- Closes the wiring bay in the underside of a bench pump's base, and comes off when a dealer unplugs the motor or sensor.
- Its recess is 66.5 x 46.5 mm with 6 mm corners, and 2.5 mm deep.
- Four M2.5 threads lie in the recess's floor on a 56 x 34 mm rectangle, centred.
- The openings to be covered are 53 x 22 and 35 x 40 mm, and overlap.
- The base is bolted down on a flat face, so nothing may stand out of the recess.
- It carries no load but the odd push of a lead. Drips are possible; a gutter in the base, 4 mm wide and 2.5 mm deeper than the recess, drains the bay over the cover and out at the back.
- Needed: 300 a year.

A flat plate does this, so I laser-cut it from 5052 sheet and countersink the holes afterwards. At 66 x 46 mm it has 0.25 mm of room on each side, enough to lift out without prying.

The sheet is 2.28 mm thick, so its outer face stays 0.22 mm inside the recess and the base still sits on its own machined face. The screw heads must stay inside as well. The holes are 2.9 mm with a 90-degree countersink of 5.5 mm. That is 1.3 mm deep, takes the 4.7 mm head of an M2.5 screw fully, and leaves about 1 mm of straight hole beneath it. The corners follow the recess's 6 mm radius.

The model, in OpenSCAD:

```openscad
// Bottom cover.

$fn = 96;

M2_5_CLEAR = 2.9;
SINK_D = 5.5;  // countersink of the M2.5 heads
FLOOR_W = 46;
FLOOR_L = 66;
FLOOR_T = 2.28;
FLOOR_R = 6;
FLOOR_SCREWS = [34, 56];
eps = 0.01;

// A centred rectangle with rounded corners.
module rounded_rectangle(w, l, r) {
    offset(r = r)
        square([w - 2 * r, l - 2 * r], center = true);
}

// The corners of a centred hole pattern.
module at_corners(a, b) {
    for (x = [-a / 2, a / 2], y = [-b / 2, b / 2])
        translate([x, y, 0])
            children();
}

// A flat-bottomed hole down from z = 0, with a lead-in.
module bore(d, depth, lead = 0) {
    translate([0, 0, -depth])
        cylinder(d = d, h = depth + eps);
    if (lead > 0)
        translate([0, 0, -lead])
            cylinder(r1 = d / 2, r2 = d / 2 + lead + eps, h = lead + eps);
}

difference() {
    linear_extrude(FLOOR_T)
        rounded_rectangle(FLOOR_W, FLOOR_L, FLOOR_R);
    translate([0, 0, FLOOR_T])
        at_corners(FLOOR_SCREWS[0], FLOOR_SCREWS[1])
            bore(M2_5_CLEAR, FLOOR_T + eps, (SINK_D - M2_5_CLEAR) / 2);
}
```
